When a welding robot's column overruns its turning range, a peg under it must push a sliding block against a buffer. Design the peg; one per robot, 400 a year.

Heights are measured down from the column's machined underside.

- Column: a 56 mm bore, 49 deep, 192 mm from the turning axis, with an M8 thread 16 deep at its end.
- Block: its nose is 24 mm thick along the travel, and its top lies 51 mm down. When it reaches the buffer, its middle is 50 mm from the base's centre line.
- The peg must then stand 6° past that line.
- Fixed screw heads reach up to 67.5 mm down.
- Impact: 88 kN sideways, centred 58 mm down.

The stop angle sets the tip. At 6° the peg's centre is 192 × sin 6° = 20 mm off the line. The nose's near face is at 50 − 12 = 38 mm, so the tip's radius is 18 mm, or 36 mm across.

A length of 65 mm overlaps the nose by 14 mm and clears the screw heads by 2.5 mm.

Bending peaks at the mouth of the bore: 88 kN × 58 mm on a 56 mm section is about 300 MPa. Quenched and tempered 42CrMo4 carries that about twice over. From a 62 mm shoulder, which seats on the column, the peg cones down to the tip, so no section below is worse.

The 48 mm spigot takes the side load. One M8 screw, sunk up the middle from below, only holds the peg in. All of it is turned and drilled on one axis, then blackened.

CAD program (CadQuery, mm):

```python
"""A1 dog."""

import cadquery as cq

CLEAR = {3: 3.4, 4: 4.5, 5: 5.5, 6: 6.6, 8: 9, 10: 11, 12: 13.5, 20: 22}
PLAY = 0.04

GEAR_1_WIDTH = 70
GEAR_1_PROUD = 16
BASE_TOP = 205
DOG_D = 36
DOG_TIP = 18
DOG_SHOULDER = 62
DOG_FOOT = 226
DOG_SPIGOT = 56
DOG_DEPTH = 48
COLUMN_Z = BASE_TOP + GEAR_1_PROUD + GEAR_1_WIDTH

DOG_LENGTH = COLUMN_Z - DOG_FOOT
DOG_OUTSIDE = [(DOG_SPIGOT / 2 - 1, DOG_DEPTH), ((DOG_SPIGOT - PLAY) / 2, DOG_DEPTH - 1), ((DOG_SPIGOT - PLAY) / 2, 0), (DOG_SHOULDER / 2, 0), (DOG_SHOULDER / 2, -5),
               (DOG_D / 2, DOG_TIP - DOG_LENGTH), (DOG_D / 2, 1 - DOG_LENGTH), (DOG_D / 2 - 1, -DOG_LENGTH)]

dog = (
    cq.Workplane("XZ")
    .polyline([(0, DOG_DEPTH), *DOG_OUTSIDE, (0, -DOG_LENGTH)])
    .close()
    .revolve(360, (0, 0, 0), (0, 1, 0))
    .faces("<Z")
    .workplane(origin=(0, 0, -DOG_LENGTH))
    .cboreHole(CLEAR[8], 15, DOG_LENGTH - 38)
)

result = dog
```
